In a transformer with two parallel coils, one above the other, the like taps of both coils must be joined and led to one cable. Design the conductor that does this; 18,000 are needed a year. Datum: the front face of the collar on an M5 stud, against which the part is clamped.

- The stud stands in an insulating board, 24 high and 5 thick, centred on it. The board's front face is 4 mm behind the datum.
- Cable lug, conical washer and nut press on from the front.
- Each coil's tail brings up to 16 A, as a strip 4 x 1.25. At three of the six taps it is a loop of this strip, two thick; at one, two 1.18 wires share the strip's joint; at the neutral these wires come alone. The tails come round the coils' ends and turn back to their joints from the front, one above the board and one below, and are soldered.
- Neighbouring studs are 18 mm away on either side, at other voltages.
- The coils' surfaces lie 16.4 behind the datum, and an insulating guard 14 before it.
- Tightening the nut must not twist the tails.

A bolted joint in the middle and two soldered ones behind the board suggest a hat-shaped strip that straddles the board. Its legs are 24.5 apart inside, over a board of 24. They touch its edges before the link can turn far, and so keep the nut's torque off the tails.

I use copper, 10 x 1.5. The width leaves 8 mm of air to the next link. The least section is at the 5.5 bolt hole, where 4.5 x 1.5 = 6.75 mm² carry one coil's current: 16 / 6.75 = 2.4 A/mm².

The feet end 26 mm from the middle, with 5 mm eyes at 21. The loop sets their size: 4 x 2.5 has a diagonal of 4.7 mm. Eyes of 4.5 mm would take the single strip's 4.2 mm diagonal, also with the two wires beside it, but would be 0.2 mm too small for a loop, and only the strip's rounded corners could let it in. Beside the 5 mm eyes 2.5 mm of copper remains on either side, 7.5 mm² in all, still more than at the bolt hole. The feet lie just behind the board, so that the tails have room to turn back into them from the front, and still 5 mm clear of the coils.

At 18,000 a year a progressive die pays. It forms the feet first and the legs after. All bends have an inside radius of 1.5, one thickness. Tin plating makes soldering easy.

The part in build123d (millimetres):

```python
"""Tap link. Joins the like taps of both coils, whose tails are soldered into its eyes. It straddles the tap board, so that it can't turn."""

from build123d import *

CLEAR = {3: 3.4, 4: 4.5, 5: 5.5, 6: 6.6}
STUD_COLLAR = 6
CORE_Y = 86
STACK = 56
TAP_BOARD = (200, 24, 5)
TAP_SPACER = 25
TAP_POCKET_DEPTH = 2
LINK_W, LINK_T, LINK_CROWN, LINK_FOOT, LINK_EYES, LINK_EYE_D = 10, 1.5, 26, 13, 42, 5  # an eye takes a loop of strip, 4 x 2.5
TAP_BOARD_Y = CORE_Y - STACK / 2 - TAP_SPACER
TAP_FACE_Y = TAP_BOARD_Y - TAP_BOARD[2]
LINK_Y = TAP_FACE_Y + TAP_POCKET_DEPTH - STUD_COLLAR


def folded(points, t, r=None):
    """The section of a sheet t thick, bent at inside radius r, about its middle line."""
    with BuildSketch() as section:
        with BuildLine():
            FilletPolyline(*points, radius=(r or t) + t / 2)
        trace(line_width=t)
    return section.sketch


def free_corners(strip, t):
    """The edges through the thickness at both ends of a folded strip."""
    return strip.edges().filter_by(lambda edge: abs(edge.length - t) < 1e-4)


side, tip, foot = LINK_CROWN / 2, LINK_CROWN / 2 + LINK_FOOT, LINK_Y - TAP_BOARD_Y - LINK_T
with BuildPart() as link:
    hat = folded([(-tip, foot), (-side, foot), (-side, LINK_T / 2), (side, LINK_T / 2), (side, foot), (tip, foot)], LINK_T)
    extrude(Plane.YZ * hat, amount=LINK_W / 2, both=True)
    fillet(free_corners(link, LINK_T), LINK_T)
    Hole(CLEAR[5] / 2)
    with GridLocations(0, LINK_EYES, 1, 2):
        Hole(LINK_EYE_D / 2)

result = link.part
```
